Under the flat belly plate of a quadcopter, this fitting holds the top of a landing leg, a 20 mm tube that leans 21.5° outward and 9.5° fore or aft. The leg's axis meets the plate's underside midway between two M4 screws, which come down through the plate 10 mm apart, in line across the aircraft, and reach 7 mm below it; the tube ends 13 mm short of that point, measured along its axis, and has a 3 mm cross hole 31 mm from it, running fore and aft. In the worst landing the foot, 401 mm down the leg, is pushed up with 680 N, and the fitting should bear that even if no other leg helps; 600 are needed a year, and as many mirrored.

A round socket on a slanted tube is mostly lathe work. I turn it from 6061-T6, 24 mm across, and bore it 20.15 mm and 33 deep, so the tube stands on the bottom with 0.15 mm left for epoxy. A 3 mm pin through both walls secures the bond.

The top is then milled off at the leg's compound angle, 23.4° from square, so that it sits flat under the plate. That angle is why the fitting is handed. Two M4 threads, 8.3 mm deep, stand square to this face and end above the bore.

With no help from another leg, the lean puts the foot 154 mm to the side of the bore's end. 680 N there makes 105 N·m, and on a section modulus of 683 mm³ that is about 153 MPa. 6061-T6 yields at 276. The screws stand close together for such a moment, so the joint has to be proved in a drop test.

CAD program (CadQuery, mm):

```python
"""Leg socket. The origin is where the leg's axis meets the plate's underside; z runs up the leg, so the plate lies aslant here."""

import math
import cadquery as cq

ARM_Z = 396  # arm axes above the floor; heights in the body count from here
LEG_D = 20
BOND_PLAY = 0.15  # a tube in its socket, filled with epoxy
LEAD_IN = 0.5
SPRING_PIN_D = 3
PLATE_T = 2
FLOOR_Z = -16
SHELL_SCREW_Y = 27
BRACKET_SCREW_X = 98  # from the aircraft's centreline; LEG_SCREW_X counts from here
LEG_SCREW_X = (-19, -9)
TRACK = 458
FOOT_Y = 93
SPLAY, RAKE = 21.5, 9.5
LEG_SOCKET_D, LEG_SOCKET_L = 24, 46
LEG_THREAD = 8.3
STRUT_AT, STRUT_L = 14, 374
LEG_DOWEL_AT = 370


def sin(degrees):
    return math.sin(math.radians(degrees))


def cos(degrees):
    return math.cos(math.radians(degrees))


LEAN = math.degrees(math.acos(cos(SPLAY) * cos(RAKE)))  # a strut's angle from upright
LEG_L = (ARM_Z + FLOOR_Z - PLATE_T - LEG_D / 2) / cos(LEAN)


def strut_plane(sx, sy):
    """At a strut's foot: z up the strut, y toward the other strut of that side."""
    up = cq.Vector(-sx * cos(RAKE) * sin(SPLAY), -sy * sin(RAKE), cos(RAKE) * cos(SPLAY))
    return cq.Plane((sx * TRACK / 2, sy * FOOT_Y, LEG_D / 2), cq.Vector(0, -sy, 0).cross(up), up)


def level_on_strut(length, *at):
    """A level plane through a point of the frame, as a piece so far up the first strut sees it."""
    piece = cq.Location(strut_plane(1, 1)) * cq.Location((0, 0, length))
    return cq.Plane(piece.inverse * cq.Location(at))


MITRE = level_on_strut(LEG_L, BRACKET_SCREW_X, SHELL_SCREW_Y, ARM_Z + FLOOR_Z - PLATE_T)  # a leg socket's top face
LEG_SCREWS = [(x, 0) for x in LEG_SCREW_X]
LEG_BORE_L = STRUT_AT + STRUT_L - (LEG_L - LEG_SOCKET_L)

r, mouth, seat = LEG_SOCKET_D / 2, -LEG_SOCKET_L, (LEG_D + BOND_PLAY) / 2
above = cq.Workplane(MITRE).rect(4 * LEG_SOCKET_D, 4 * LEG_SOCKET_D).extrude(2 * LEG_SOCKET_D)
pin = (
    cq.Workplane("XZ", origin=(0, 0, LEG_DOWEL_AT - LEG_L))
    .circle(SPRING_PIN_D / 2)
    .extrude(LEG_SOCKET_D, both=True)
)

socket = (
    cq.Workplane("XY", origin=(0, 0, mouth))
    .circle(r)
    .extrude(LEG_SOCKET_L + r)
    .faces("<Z")
    .edges()
    .chamfer(LEAD_IN)
    .cut(above)
)
socket = (
    socket.faces("<Z")
    .workplane(origin=(0, 0, mouth))
    .cskHole(2 * seat, 2 * (seat + LEAD_IN), 90, depth=LEG_BORE_L)
)
# two screws in line across the aircraft, square to the top face
socket = (
    socket.copyWorkplane(cq.Workplane(MITRE))
    .pushPoints(LEG_SCREWS)
    .hole(4, LEG_THREAD)
    .pushPoints(LEG_SCREWS)
    .hole(3.3, LEG_THREAD + 1.2)
)

result = socket.cut(pin)
```
